One long side of a drill rig's housing: oil tank above, motor and pump below. Positions are x along the rig from its middle and z above the floor, in mm.

- Stands on the deck at z 600.
- Closes end walls with outer faces at x -644 and 594, a tank front wall at x 79, a tank lid with its top at z 1744 and a step plate with its top at z 1254. All are welded to it.
- The tank floor's upper face is at z 1200. The tank must drain through this wall near x -560, by an M16 plug.
- The motor, 890 long with its shaft and 450 high, stands at x -880 to 10 with its underside at z 620. With the pump off it can be slid along the rig, and it must come out sideways.
- The tank's suction valve hangs under the tank floor at x -50, 210 inside this wall, with its lower end at z 1059.
- A bolted cover has ten holes for M8: x -540, -300, -60, 180 and 420, at z 625 and 1165.
- Oil stands up to 0.5 m deep. Wet mine air, knocks.
- 40 a year.

The wall has to hold oil, stiffen the housing and let a motor out. I cut it in one piece from 10 mm S235. Half a metre of oil presses with only about 4.3 kPa, so knocks and threads set the thickness, not the oil. Ten millimetres gives M8 and M16 enough thread without welded nuts.

The outline follows tank and step, but stands 6 mm past the end walls, lid and step plate. That ledge carries the fillet welds.

The opening is 960 x 510 mm. The motor passes with 70 mm to spare in length and 60 in height, once it is slid about 0.4 m along and lifted over the 20 mm of sill above its feet. But it does not pass under the suction valve: at that height its fins reach z 1083, 24 mm above the valve's lower end. So the tank must be drained and the valve unscrewed before the motor comes out. Corners of 40 mm radius keep cracks from starting. The cover's threads lie 15 mm above and below the opening.

The drain is at z 1216, so its lower edge is 8 mm above the tank floor and little oil stays behind. Laser cutting gives outline and holes in one go; the threads are tapped in a jig, and the edges that hands meet are broken by 0.4 mm.

The part in CadQuery (millimetres):

```python
"""Far wall, drawn lying flat: x is the rig's, y is the height above the floor, and z runs from the outer face inward."""

import cadquery as cq

THIN = 10
EDGE = 0.4  # cut edges that hands and hoses meet are broken, except round screw holes
DECK_Z = 600
HOUSE_X = (-650, 600)
TANK_END = 85
TANK_Z = 1750
STEP_Z = 1260
DRAIN_AT = (-560, 1216)
ACCESS = (-540, 420, 640, 1150)
ACCESS_LAP = 30


def housing_side():
    return (
        cq.Workplane("XY")
        .polyline([
            (HOUSE_X[0], DECK_Z),
            (HOUSE_X[1], DECK_Z),
            (HOUSE_X[1], STEP_Z),
            (TANK_END, STEP_Z),
            (TANK_END, TANK_Z),
            (HOUSE_X[0], TANK_Z),
        ])
        .close()
        .extrude(THIN)
        .edges("|Z").edges(">Y or (>X and (not <Y))").fillet(15)
        .edges(cq.selectors.NearestToPointSelector((TANK_END, STEP_Z, THIN / 2))).fillet(10)
    )


ACCESS_BOLTS = [(ACCESS[0] + (ACCESS[1] - ACCESS[0]) * k / 4, z) for k in range(5) for z in (ACCESS[2] - ACCESS_LAP / 2, ACCESS[3] + ACCESS_LAP / 2)]


def make_far_wall():
    access = (
        cq.Workplane("XY")
        .box(ACCESS[1] - ACCESS[0], ACCESS[3] - ACCESS[2], THIN, centered=False)
        .edges("|Z").fillet(40)
        .translate((ACCESS[0], ACCESS[2], 0))
    )
    return (
        housing_side()
        .cut(access)
        .faces("|Z").edges().chamfer(EDGE)
        .faces(">Z").workplane(origin=(0, 0, 0))
        .pushPoints(ACCESS_BOLTS).hole(8)
        .faces(">Z").workplane(origin=(0, 0, 0))
        .pushPoints([DRAIN_AT]).hole(16)
    )


result = make_far_wall()
```
